Goods enter our glovebox through a round vacuum lock, and this is its body. It is pumped out many times a day, with 1 bar outside.

Datum is its inner end, on the axis. It fits between the shoulders of two stainless rings, 577 mm apart, and must be flush with their 390 mm bores. Their sockets are turned to suit your outside, up to 400 mm.

Fittings on the skin need openings:
- a neck 40 mm across at 397 mm, underneath
- a neck 28 mm across at 297, at the back
- a gauge boss, 20 mm outside, at 307 on top
- a gas elbow, 14 mm outside, at 296 underneath

The last two need an 8 mm passage. The outer ring also carries two door lugs 250 mm from the axis, each pulled with 2.5 kN while the door presses back on the ring. Yearly number: 300.

Vacuum would allow a thinner wall than I use. At 3 mm, a tube this size and length should buckle only near 18 bar by the usual formula, and the hoop stress is 0.1 x 198 / 3 = 6.6 MPa. The door lugs decide: their pull twists the outer ring and bends the wall behind it. I estimate 90 MPa there with 3 mm, to be confirmed by test, and would not go thinner.

The outside is therefore 396 mm. Drawn tube of that size with a 390 mm bore is not a stock item I would count on for 300 a year, so the tube is rolled from 304 sheet and seam-welded.

All four openings are laser-cut while the sheet is flat. The two necks get 0.2 mm of play for welding; boss and elbow sit on the skin over 8 mm holes. The seam runs along the front, the one side without an opening.

The model, in CadQuery:

```python
"""Lock tube.

It lies along z, with its inner end on z = 0; y points up and x to the back.
So REAR below is the tube's top, RIGHT its back and FRONT its underside.
"""

import cadquery as cq

LOCK_BORE = 390
LOCK_OD = 396
LOCK_OUT = 1206
LOCK_TUBE_X = 600
RING_L = 32
RING_SOCKET = 3
GAUGE_X, RELIEF_X, VACUUM_X, REFILL_PORT_X = 907, 897, 997, 896
PIPE_D = 40
PIPE_BORE = 36
KF = {40: (55, 41.2, PIPE_D, PIPE_BORE), 25: (40, 26.2, 28, 24), 50: (75, 52.2, 52, 48)}  # ISO 2861: outside, recess, tube, bore
LINE_BORE = 8
WELD_PLAY = 0.2
RIGHT, REAR, FRONT, UP = (1, 0, 0), (0, 1, 0), (0, -1, 0), (0, 0, 1)

LOCK_R = LOCK_OD / 2

result = (
    cq.Workplane("XY")
    .circle(LOCK_R)
    .circle(LOCK_BORE / 2)
    .extrude(LOCK_OUT - RING_L + RING_SOCKET - LOCK_TUBE_X)
)
for x, way, d in (
    (GAUGE_X, REAR, 8),
    (RELIEF_X, RIGHT, KF[25][2] + WELD_PLAY),
    (VACUUM_X, FRONT, PIPE_D + WELD_PLAY),
    (REFILL_PORT_X, FRONT, LINE_BORE),
):
    drill = (
        cq.Workplane(cq.Plane(origin=(0, 0, x - LOCK_TUBE_X), xDir=UP, normal=way))
        .workplane(offset=LOCK_R - 10)
        .circle(d / 2)
        .extrude(11)
    )
    result = result.cut(drill)
```
